- Job: cushion a plastic petrol tank in a helicopter wherever metal holds it. There are four such places, and we want one part for all.
- Two places are on top, each under a steel strap 24 mm wide. The tank's flat top is about 270 mm across.
- One is at each end of the tank, against a flat metal stop at least 270 mm wide. The usable flat runs from 36 to 78.5 mm above the tank's underside.
- The nominal gap between tank and metal is 10 mm everywhere. The tank varies from moulding to moulding, and swells in petrol.
- Load: a full tank of 140 kg, at 4 g forward in a crash, on one end pad.
- Environment: -20 to +40 °C, vibration, some spilt fuel.
- 48 a year.

The gap changes with every tank, so the part has to give. Closed-cell foam does that without soaking up spilt fuel like a sponge. The rubber itself must stand petrol too: EPDM foam swells in it, so this is a soft foam of nitrile rubber and PVC (NBR/PVC).

One block of 260 × 40 mm suits all four places. Its length stays within the 270 mm flat on top, and its 40 mm height fits the 42.5 mm band at the ends. Under a strap, soft foam presses on the tank over little more than the strap's own 24 mm; the 8 mm that stands out on each side keeps the strap's edges off the tank.

The pad is 15 mm thick, which is 5 mm more than the nominal gap. At 10 mm it would only equal that gap, so where a small tank leaves a gap of 13 mm, the pad would be 3 mm loose and cushion nothing. At 15 mm the nominal gap squeezes it by a third, and it still touches in any gap under 15 mm.

In the crash case the end pad sees 140 × 9.81 × 4 / (260 × 40) = 0.53 MPa. Soft foam will go nearly flat there. That is acceptable, because the metal stop behind it then holds the tank.

It is to be cut from 15 mm sheet on a knife plotter, so it needs no die. It must not be laser cut, because the PVC in the foam would give off hydrogen chloride. The corners have a 4 mm radius.

The model, in CadQuery:

```python
"""Tank pad."""

import cadquery as cq

TANK_PAD, PAD_SQUEEZE = (260, 40, 10), 5  # pad: wide, high, and the nominal gap that it fills; it is cut so much thicker than the gap


def make_tank_pad():
    """At both ends of the tank and under both straps, drawn before it is squeezed. It gives as the tank swells, and still touches a tank that is under size."""
    wide, high, gap = TANK_PAD
    return (
        cq.Workplane("XY")
        .box(wide, high, gap + PAD_SQUEEZE, centered=(True, True, False))
        .edges("|Z")
        .fillet(4)
    )


result = make_tank_pad()
```
